Two swivel joints on a grinder's wheel head are set by eye, one over 80° and one over a full circle, and each needs a scale. Each joint has a round iron disc with a seat 101.1 mm across and 12 mm high that begins at the sliding face and ends at a shoulder 107 mm across. The opposite disc is also 107 mm across and carries a single index line that runs up to the joint. The scale must stay put when the head is turned by hand, must not rub on the sliding face, and must read through grinding dust and oily fingers. At two on each machine, 600 a year are required.

I make the scale a separate ring, because marks can be cut on a small turned ring far more easily than on a large casting. Its outside is 107 mm, flush with both discs. It is 11.7 mm high and stands 0.3 mm back from the sliding face.

The bore is 101 mm, 0.1 mm under the seat. Warmed by about 130 K it slips on, then grips all round without screws. The hoop stress is at most 0.1 / 101 x 205,000 = 203 MPa, below the 235 MPa yield of this steel. A tighter fit would start to stretch it.

There are 180 marks, one every 2°, which stand 1.87 mm apart. Each is about 0.8 mm wide, so marks at every degree would almost run together. Every fifth mark is 5 mm long and the others 3 mm. Without figures the 36 long marks would look alike: a turn could be counted on the ring, but an angle couldn't be read. So each long mark has its angle, 0 to 350, in figures 4 mm high in the 6.7 mm beyond the marks. The figures are narrow, of straight strokes 0.4 mm wide: three of them take 6.5 mm of the 9.3 mm from one long mark to the next, so neighbouring angles stay apart. The warm ring goes on with its 0 where the index line stands at the joint's zero.

The ring is turned from tube, engraved, then chromed so that it wipes clean.

CAD program (CadQuery, mm):

```python
"""Scale ring; z = 0 is its marked end, which stands 0.3 mm back from the sliding face."""

import cadquery as cq

TICK_CUTTER = 1
TICK_DEPTH = 0.2
TICK_LENGTHS = (3, 5)
RING_TICKS = 180
JOINT_D = 107
RING_SEAT_D = 101
RING_H = 12
FIGURE_H = 4
FIGURE_W = 1.8
FIGURE_Z = 8.2  # the figures' middle, halfway from the long ticks to the far chamfer
FIGURE_TURN = 2.5  # degrees from one figure to the next
STROKE_W = 0.4
STROKES = {"a": (0, 2), "b": (1, 1), "c": (1, -1), "d": (0, -2), "e": (-1, -1), "f": (-1, 1), "g": (0, 0)}  # column, row
FIGURES = ("abcdef", "bc", "abdeg", "abcdg", "bcfg", "acdfg", "acdefg", "abc", "abcdefg", "abcdfg")  # strokes of 0 to 9


def rim_ticks(d, count):
    """Cutters that engrave a rim upward from z = 0; every fifth tick is long."""
    radius = d / 2 + TICK_CUTTER / 2 - TICK_DEPTH
    cutters = cq.Workplane("XY")
    for k in range(5):
        length = TICK_LENGTHS[0] if k else TICK_LENGTHS[1]
        ticks = (
            cq.Workplane("XY")
            .polarArray(radius, 90 + k * 360 / count, 360, count // 5)
            .circle(TICK_CUTTER / 2)
            .extrude(length)
        )
        cutters = cutters.add(ticks)
    return cutters.vals()


def rim_figures(d, count):
    """A cutter that engraves the angle of each long tick beyond it; the 0 faces -y."""
    floor = TICK_DEPTH - d / 2
    shapes = []
    for strokes in FIGURES:
        boxes = []
        for column, row in [STROKES[name] for name in strokes]:
            width, height = (STROKE_W, (FIGURE_H + STROKE_W) / 2) if column else (FIGURE_W, STROKE_W)
            x = column * (FIGURE_W - STROKE_W) / 2
            z = FIGURE_Z + row * (FIGURE_H - STROKE_W) / 4
            corner = cq.Vector(x - width / 2, floor - 1, z - height / 2)
            boxes.append(cq.Solid.makeBox(width, 1, height, corner))
        shapes.append(boxes[0].fuse(*boxes[1:]).clean())
    cutters = []
    for angle in range(0, 360, 5 * 360 // count):
        label = str(angle)
        for k, figure in enumerate(label):
            turn = angle + (k - (len(label) - 1) / 2) * FIGURE_TURN
            turned = shapes[int(figure)].rotate(cq.Vector(0, 0, 0), cq.Vector(0, 0, 1), turn)
            cutters.extend(turned.Solids())
    return cq.Compound.makeCompound(cutters)


band = (
    cq.Workplane("XY")
    .circle(JOINT_D / 2)
    .circle(RING_SEAT_D / 2)
    .extrude(RING_H - 0.3)
    .faces("|Z")
    .edges()
    .chamfer(0.3)
)
for ticks in rim_ticks(JOINT_D, RING_TICKS):
    band = band.cut(cq.Workplane(obj=ticks))
band = band.cut(cq.Workplane(obj=rim_figures(JOINT_D, RING_TICKS)))

result = band
```
